Three times a year we need the front middle section of a rover's weather cover, 200 mm wide between joints at x = ±100 and reaching back to a hatch frame at y = -55 (x from the centreline, y rearward, z from the floor). Its outer face follows the neighbouring sections through y, z = -286, 269; -316, 354; and -276, 498, with the second corner rounded by 20 mm and the third by 9 mm. M3 bolts join it to them 11 mm inside that face, at y, z = -290.1, 313.7; -284.3, 427.1; -200, 487; and -110, 487, and to the hatch frame at x = ±50, z = 476. The roof carries a 0.28 kg lidar on four M3 screws at x = ±18, y = -149 and -101, and an M20 cable gland at x = 56, y = -85; the lower edge rests at z = 271 on a foam seal ahead of y = -241, must keep wheel spray out, and takes a 6 mm drain hose from the hatch at x = -80, y = -272.

Facets, inner ribs and a gutter in one piece would need a complicated mould. For three a year the section is sintered in PA12, which needs neither draft nor supports. The wall is 3 mm.

Along each joint runs a 3 mm rib that reaches 17 mm in from the outer face. The M3 bolts pass it at 11 mm, so no head shows outside. The hatch frame's bolts sit lower, at z = 476, and two small ears carry the rear rib down to them.

At the bottom a gutter floor runs inward to the seal. It is 2 mm thick, and 3 mm over the foam, with a lip behind that keeps collected water off the deck: 8 mm high from the floor's underside, so 6 mm above the gutter's floor. A 5 mm hole in the middle drains it. The hose is stretched over a printed nipple of 6.5 mm, whose 4 mm bore leads out through the floor.

The roof has four 3.4 mm holes for the lidar and one of 20.4 mm for the gland.

The part in FreeCAD (millimetres):

```python
"""Shell nose."""

import math
import FreeCAD as App
import Part
from FreeCAD import Vector

WALL = 3
SKIRT_Z, CREASE_Z, ROOF_Z = 269, 354, 498
SKIRT_FRONT, CREASE_FRONT, ROOF_FRONT = -286, -316, -276
CREASE_R, ROOF_R, SKIRT_R = 20, 9, 1
SEAM_X = 100
RIB_T, RIB_DEEP, RIB_HOLE, RIB_BOLTS = 3, 17, 11, (310, 430)  # ribs inside the seams, bolted over a bead of sealant
LEDGE_Z, LEDGE_T, LEDGE_LIP, LEDGE_Y = 271, 2, 8, -240  # a gutter that lies on the deck's foam seal
LAND_W, LAND_T = 10, 3  # its floor is thicker over the seal
DRAIN_D, TROUGH_Y = 5, -279  # a drain in its front trough
HATCH_Y = -55
HATCH_BOLT, HATCH_BOLT_Z, HATCH_EAR = 50, 476, 10  # the frame's bolts pass below the channel
HOSE_X = 80
HOSE_Y = -272
NIPPLE_BORE = 4
NIPPLE_D = 6.5
NIPPLE_L = 16
LIDAR_Y = -125
LIDAR_HOLES = (36, 48)
GLAND_AT = (56, -85)
CLEAR = {3: 3.4, 4: 4.5, 5: 5.5, 6: 6.6}
SIDES = (-1, 1)
X, Y, Z = Vector(1, 0, 0), Vector(0, 1, 0), Vector(0, 0, 1)


def grid(a, b):
    return [(i * a / 2, j * b / 2) for i in SIDES for j in SIDES]


def facet(a, b, z):
    """Where the slope from a to b, each (across, height), lies at height z, and its outward normal."""
    run, rise = b[0] - a[0], b[1] - a[1]
    out = math.copysign(1, a[0]) / math.hypot(run, rise)
    return a[0] + run * (z - a[1]) / rise, (rise * out, -run * out)


FRONT_LOW, FRONT_HIGH = ((SKIRT_FRONT, SKIRT_Z), (CREASE_FRONT, CREASE_Z)), ((CREASE_FRONT, CREASE_Z), (ROOF_FRONT, ROOF_Z))


def on_end(slope, x, z, inside=0):
    y, (ny, nz) = facet(*slope, z)
    return Vector(x, y, z) - Vector(0, ny, nz) * inside


def round_edge(body, point, radius):
    """Fillet the edge whose middle is at point."""
    return body.makeFillet(radius, [e for e in body.Edges if e.CenterOfMass.distanceToPoint(point) < 0.01])


def hull(inset, half_width, rear):
    """The shell's outer body, or the room that lies inset inside it and is open below."""
    low, high = SKIRT_Z - bool(inset), ROOF_Z - inset
    y_low, n_low = facet(*FRONT_LOW, low)
    y_high, n_high = facet(*FRONT_HIGH, high)
    n_low, n_high = Vector(0, *n_low), Vector(0, *n_high)
    skirt = Vector(0, y_low - inset / n_low.y, low)
    crease = Vector(0, CREASE_FRONT, CREASE_Z) - (n_low + n_high) * (inset / (1 + n_low.dot(n_high)))
    roof = Vector(0, y_high - inset / n_high.y, high)

    outline = [skirt, crease, roof, Vector(0, rear, high), Vector(0, rear, low), skirt]
    section = Part.Face(Part.makePolygon([p - X * half_width for p in outline]))
    body = section.extrude(X * (2 * half_width))
    if inset <= WALL:
        body = round_edge(body, crease, CREASE_R - inset)
        body = round_edge(body, roof, ROOF_R - inset)
    if not inset:
        body = round_edge(body, skirt, SKIRT_R)
    return body


HATCH_BOLTS = [(Vector(s * HATCH_BOLT, HATCH_Y, HATCH_BOLT_Z), Y) for s in SIDES]


def seam_bolts():
    """Each bolt through two ribs: its place on the seam, and the way that its head looks."""
    roof = ROOF_Z - RIB_HOLE
    bolts = []
    for side in SIDES:
        x = side * SEAM_X
        walls = [on_end(slope, x, z, RIB_HOLE) for slope, z in zip((FRONT_LOW, FRONT_HIGH), RIB_BOLTS)]
        bolts += [(p, X * side) for p in walls + [Vector(x, y, roof) for y in (-200, -110)]]
    return bolts + HATCH_BOLTS


def nipple(root):
    r = NIPPLE_D / 2
    stem = Part.makeCylinder(r, NIPPLE_L - 2, root)
    tip = Part.makeCone(r, r - 0.4, 2, root + Z * (NIPPLE_L - 2))
    return stem.fuse(tip)


def ledge(outer):
    width = 2 * SEAM_X
    floor = Part.makeBox(width, LEDGE_Y - CREASE_FRONT, LEDGE_T, Vector(-SEAM_X, CREASE_FRONT, LEDGE_Z)).common(outer)
    land = Part.makeBox(width, LAND_W, LAND_T, Vector(-SEAM_X, LEDGE_Y - LAND_W, LEDGE_Z))
    lip = Part.makeBox(width, LEDGE_T, LEDGE_LIP, Vector(-SEAM_X, LEDGE_Y - LEDGE_T, LEDGE_Z))
    hose_end = Vector(-HOSE_X, HOSE_Y, LEDGE_Z + LEDGE_T)
    gutter = floor.multiFuse([land, lip, nipple(hose_end)]).removeSplitter()

    drain = Part.makeCylinder(DRAIN_D / 2, LEDGE_T + 2, Vector(0, TROUGH_Y, LEDGE_Z - 1))
    bore = Part.makeCylinder(NIPPLE_BORE / 2, LEDGE_T + NIPPLE_L + 2, hose_end - Z * (LEDGE_T + 1))
    return gutter.cut(drain).cut(bore)


def shell_section():
    """The skin between two seams each way, with a rib along each seam."""
    outer = hull(0, SEAM_X, HATCH_Y)
    section = outer.cut(hull(WALL, SEAM_X - RIB_T, HATCH_Y - RIB_T))
    section = section.cut(hull(RIB_DEEP, SEAM_X + 1, HATCH_Y + 1))

    ears = [
        Part.makeBox(HATCH_EAR, RIB_T, HATCH_EAR, p - Vector(HATCH_EAR / 2, RIB_T, HATCH_EAR / 2))
        for p, way in HATCH_BOLTS
    ]
    section = section.multiFuse([ledge(outer)] + ears).removeSplitter()

    length = 2 * RIB_T + 1
    for p, way in seam_bolts():
        section = section.cut(Part.makeCylinder(CLEAR[3] / 2, length, p - way * (length / 2), way))
    return section


CABLE_GLAND_D = 20  # entry thread, major diameter

section = shell_section()
for x, y in grid(*LIDAR_HOLES):
    section = section.cut(Part.makeCylinder(CLEAR[3] / 2, WALL + 2, Vector(x, LIDAR_Y + y, ROOF_Z - WALL - 1)))
section = section.cut(Part.makeCylinder(CABLE_GLAND_D / 2 + 0.2, WALL + 2, Vector(*GLAND_AT, ROOF_Z - WALL - 1)))

result = section.removeSplitter()
Part.show(result)
```
